- Two sensor cables, 4.7 mm thick each, cross under a shear's table from the left side frame toward the cabinet on the right. They need a closed way that protects them from sheet edges and hands.
- Datum: x from the machine's middle, z from the floor. The way runs along x at z = 740, 230 mm in front of the cutting line.
- It passes through 25.4 mm holes in the left end plate (x = -1050 to -1030) and in three 10 mm ribs at x = -450, 0 and 450.
- Two sliding rods cross above it, at x = -815 and 560, with their undersides at z = 766.5.
- A gearmotor lies below its right end, with its top at z = 700.
- From the right end the cables rise to a tie at x = 780, z = 795.
- The cables are pulled in after painting. 60 a year.

**Steel conduit, 25 x 1.5 mm, cut to 1693 mm.** The holes in plate and ribs already line up, so a straight tube pushed through them needs no clips, and one weld at the end plate holds it.

- **25 mm outside:** it slides through the 25.4 mm holes and keeps 14 mm from the sliding rods above and at least 27 mm from the motor below. The 22 mm bore leaves the two cables loose, so they can be pulled in or replaced.
- **Left end 3 mm outside the end plate:** the cables bend over the tube's own edge and never touch the plate's cut hole.
- **Right end at x = 640:** it reaches well past the last rib, and leaves 140 mm for the cables to climb 55 mm to their tie.
- **Both ends chamfered 0.3 mm,** inside and out, since a sawn edge would cut the cables' sheaths as they are pulled in.

Mild steel can be welded and painted with the frame, and withstands a knock from a sheet.

The part in build123d (millimetres):

```python
"""Sensor conduit, drawn about its own axis: z here is the machine's x, from the machine's middle."""

from math import radians, sin, tan
from build123d import *

LEFT, RIGHT = SIDES = (-1, 1)
INNER = 1050
FRAME_W = 80
OUTER = INNER + FRAME_W
CONDUIT_D = 25
CONDUIT_WALL = 1.5
CONDUIT_X = {LEFT: (-INNER - 3, 640), RIGHT: (900, OUTER + 8)}
CONDUIT_EDGE = 0.3


def outline(points):
    """A face from corners (u, v) or (u, v, radius)."""
    spots, ends, edges = [Vector(*p[:2]) for p in points], [], []
    for k, (point, spot) in enumerate(zip(points, spots)):
        radius = point[2] if len(point) > 2 else 0
        back, on = (spots[k - 1] - spot).normalized(), (spots[(k + 1) % len(spots)] - spot).normalized()
        half = radians(back.get_angle(on)) / 2
        ends.append((spot + back * radius / tan(half), spot + on * radius / tan(half)))
        if radius:
            edges.append(Edge.make_three_point_arc(ends[k][0], spot + (back + on).normalized() * (radius / sin(half) - radius), ends[k][1]))
    edges += [Edge.make_line(ends[k - 1][1], ends[k][0]) for k in range(len(ends))]
    return Face(Wire(edges))


def turned(points, mode=Mode.ADD):
    """Revolves a half section drawn in (r, z) about z."""
    revolve(Plane.XZ * outline(points), Axis.Z, mode=mode)


def ring(bore, d, span, edge=0.5):
    """A turned ring or, with no bore, a bar, with chamfered ends."""
    (low, high), r, hole = span, d / 2, bore / 2
    inside = [(hole + edge, high), (hole, high - edge), (hole, low + edge), (hole + edge, low)] if bore else [(0, high), (0, low)]
    turned([(r - edge, low), (r, low + edge), (r, high - edge), (r - edge, high), *inside])


side = LEFT

with BuildPart() as tube:
    ring(CONDUIT_D - 2 * CONDUIT_WALL, CONDUIT_D, CONDUIT_X[side], CONDUIT_EDGE)

result = tube.part
```
